- Closes the sealed electronics chamber of an outdoor car charger; removed only for service.
- Datum: centre of the chamber opening, on the machined rim.
- The rim is flat and has a groove 4 mm wide, whose centre line is 619 × 239 mm with 12.5 mm corners. A silicone cord in it stands 0.7 mm proud and must be pressed flush.
- M4 threads in the rim: x = ±42, ±126, ±210, ±294 at y = ±127.5, and x = ±317.5 at y = ±45.
- Room: the rim ends at y = ±133. Screw heads 8 mm across stand at x = 327, y = ±114.
- In front, a plastic housing comes within 2.6 mm of the rim's face.
- The lid must be electrically bonded to the chassis. Air is −25 to 55 °C; a vent evens the pressure.
- The whole charger should stay under 40 kg.
- 4,000 a year.

The lid has to press a cord flush all round, conduct, and stay under 2.6 mm thick at the plastic housing. A flat sheet of 2 mm 5052 aluminium does that and weighs about 0.9 kg. It is laser cut, with no bends, so nothing disturbs the sealing face.

It rests directly on the rim, so the groove sets the cord's squeeze, not the screw torque. The outline is 645 × 265 mm, which leaves 5 mm from each screw's centre to the edge and 0.5 mm to the rim's long edges. Corners of 25.5 mm radius leave 1.3 mm to the neighbouring screw heads.

The 20 holes are 4.5 mm, for M4 with some play. They all lie outside the seal, with 3.75 mm of land between hole and groove, so no screw needs a seal of its own. The surface stays bare, so that the screws bond the lid to the chassis.

The part in FreeCAD (millimetres):

```python
"""Lid. The brief's datum, the centre of the chamber opening, is at x = TUB_X = 13 here; z = 0 is the rim's face."""

import FreeCAD as App
import Part
from FreeCAD import Vector

M4_HOLE = 4.5
SHEET = 2


def four(a, b):
    return [(i * a, j * b) for i in (-1, 1) for j in (-1, 1)]


TUB_X = 13
TUB_W = 610
TUB_H = 230
TUB_R = 8
LID_OUT, LID_SCREW_OUT = 17.5, 12.5
LID_SCREWS = [(TUB_X + 84 * (k - 3.5), s * (TUB_H / 2 + LID_SCREW_OUT)) for s in (-1, 1) for k in range(8)]
LID_SCREWS += [(TUB_X + x, y) for x, y in four(TUB_W / 2 + LID_SCREW_OUT, 45)]


def seal_line(out):
    return TUB_W + 2 * out, TUB_H + 2 * out, TUB_R + out


width, length, corner = seal_line(LID_OUT)
lid = Part.makeBox(width, length, SHEET, Vector(TUB_X - width / 2, -length / 2, 0))
lid = lid.makeFillet(corner, [e for e in lid.Edges if abs(e.Length - SHEET) < 1e-6])

holes = [Part.makeCylinder(M4_HOLE / 2, SHEET, Vector(x, y, 0)) for x, y in LID_SCREWS]

result = lid.cut(holes)
Part.show(result)
```
